A rotary feed-through brings air and signals to a robot's tool. Its hub turns with the tool, and its housing must be kept from turning along. This part ties the housing to the fixed body behind it.

- Both have a flat face 105 mm from the turning axis, in one plane.
- Each face has two M5 threads, 24 mm apart across the axis. The two pairs lie 111 mm apart along the axis. Datum: the fixed body's pair.
- Between the pairs a reducer flange of 101 mm radius and a turning disc of 100 mm radius must stay clear.
- Seal drag and hose pull together are taken as 100 N across the housing's pair.
- The housing is centred by its own bearings, which must not be forced.
- It comes off whenever the tool side is serviced. We need 3,000 a year.

Two faces in one plane need no bend, so the stay is a flat strip of S235, laser-cut, 40 wide, 129 long and 3 thick. Its inner face lies at 105 mm, which clears the reducer's flange by 4 mm and the turning disc by 5.

The load acts in the strip's own plane, where it is stiff. At the fixed pair, 100 N × 111 mm = 11 N m on about 560 mm³ gives 20 MPa, with the holes taken off. Across its thickness the strip is easy to bend, so a small error between the two faces flexes it instead of loading the housing's bearings. A thicker plate would lose that.

Four 5.5 mm holes take M5 screws, and their play lets the housing find its own centre before they are tightened. The ends reach 9 mm past the holes' centres, with 5 mm corners. The strip is tumbled to take off sharp edges near the hose, then blackened.

The model, in CadQuery:

```python
"""Swivel stay. z runs along the turning axis and x out from it; the fixed body's pair lies at z = 109, the housing's at z = 220."""

import cadquery as cq

CLEARANCE = {3: 3.4, 4: 4.5, 5: 5.5, 6: 6.6, 8: 9, 10: 11, 12: 13.5, 16: 17.5}  # ISO 273, medium

FLANGE = 200
SWIVEL_T = 40
STAY_X, STAY_T, STAY_PAD, STAY_ZS = 105, 3, (40, 18), (109, FLANGE + SWIVEL_T / 2)
STAY_BOLTS = [(y, z) for z in STAY_ZS for y in (-12, 12)]

size = (STAY_PAD[0], STAY_ZS[1] - STAY_ZS[0] + STAY_PAD[1])

result = (
    cq.Workplane("YZ", origin=(STAY_X, 0, 0))
    .center(0, sum(STAY_ZS) / 2)
    .rect(*size)
    .extrude(STAY_T)
    .edges("|X")
    .fillet(5)
    .faces(">X")
    .workplane(origin=(0, 0, 0))
    .pushPoints(STAY_BOLTS)
    .hole(CLEARANCE[5])
)
```
